Four removable arms meet in the middle of a quadcopter. This piece ties the two body plates together there and gives the arms a place to stop.

- Datum: body centre; the layout is the same in all four quarters.
- Plates: parallel, 7 mm apart, 3 mm thick. The upper has countersunk M3 holes at (5, -6.5) and (-5, 6.5), the lower at (-5, -6.5) and (5, 6.5). The upper also has an 8 mm hole at the centre, the lower a 6 mm one.
- Arm tongues: the faces toward this piece run through (0.1, 13.3), (5.85, 11.9) and (16.8, 20.7). Arms slide in along the last stretch.
- Screw heads 5.7 mm across stand at (±15.25, ±15.25).
- Loads: knocks along the arms; up to 0.62 N m of motor torque on each.
- 2,000 a year.

The plates must stay one rigid core while an arm is out, so this is a solid block that fills their 7 mm gap. It is routed from 7075-T6 sheet, strong enough for threads that are used again at repairs.

The outline follows the tongues with 0.1 mm of play where they slide and about 0.15 mm where they stop, which makes a block about 20 x 28 mm with four horns. Its horns guide each arm as it slides in, and stop short of the screw heads.

Four M3 threads run right through. Each plate uses its own diagonal pair, so screws from above and below never meet and each can have 5 mm of thread. An 8 mm bore continues the upper plate's centre hole.

The part in CadQuery (millimetres):

```python
"""Root key. Bow-tie between the four tongues. The upper and lower plates are screwed to it, so that the arms slide into a rigid core. The origin is the body centre in plan; z = 0 is the underside, on the lower plate"""

import math
import cadquery as cq

M3 = 3
ARM_T = 7
MOTOR_X, MOTOR_Y = 166, 137
ARM_ORIGIN_Y = 4
ARM_L = math.hypot(MOTOR_X, MOTOR_Y - ARM_ORIGIN_Y)
ARM_COS, ARM_SIN = MOTOR_X / ARM_L, (MOTOR_Y - ARM_ORIGIN_Y) / ARM_L
TONGUE_IN = 2.5
TONGUE_NOSE = 7.2
TONGUE_HEEL = 9.5
ROOT_PLAY = 0.1
KEY_REACH, KEY_BORE, KEY_SCREW = 14.5, 8, (5, 6.5)
CORNERS = [(1, -1), (-1, -1), (-1, 1), (1, 1)]  # front left, front right, rear right, rear left


def on_arm(r, t, side=1, end=1):
    """x and y of a point of the arm in that corner."""
    return side * (r * ARM_COS - t * ARM_SIN), end * (ARM_ORIGIN_Y + r * ARM_SIN + t * ARM_COS)


def arm_reach(x, t):
    """How far along an arm its line t crosses x."""
    return (x + t * ARM_SIN) / ARM_COS


def four(x, y):
    return [(side * x, end * y) for side, end in CORNERS]


def both_sides(half):
    """Corners (x, y, radius) of a whole outline from those of its +x half."""
    return half + [(-x, y, r) for x, y, r in reversed(half) if x]


def rounded(corners, height):
    """The plate inside corners (x, y, radius)."""
    plate = cq.Workplane("XY").polyline([c[:2] for c in corners]).close().extrude(height)
    for x, y, radius in corners:
        if radius:
            plate = plate.edges(cq.selectors.NearestToPointSelector((x, y, height / 2))).fillet(radius)
    return plate


KEY_HOLES = four(*KEY_SCREW)

flank = TONGUE_IN - ROOT_PLAY
nose = on_arm(arm_reach(ROOT_PLAY, TONGUE_NOSE) - ROOT_PLAY, TONGUE_NOSE - ROOT_PLAY)
quarter = [(*on_arm(KEY_REACH, flank), 1), (*on_arm(TONGUE_HEEL - ROOT_PLAY, flank), 2), (0, nose[1], 3)]
key = (
    rounded(both_sides([(x, -y, r) for x, y, r in reversed(quarter)] + quarter), ARM_T)
    .faces(">Z")
    .workplane(origin=(0, 0, ARM_T))
    .hole(KEY_BORE)
    .pushPoints(KEY_HOLES)
    .hole(M3)
)

result = key
```
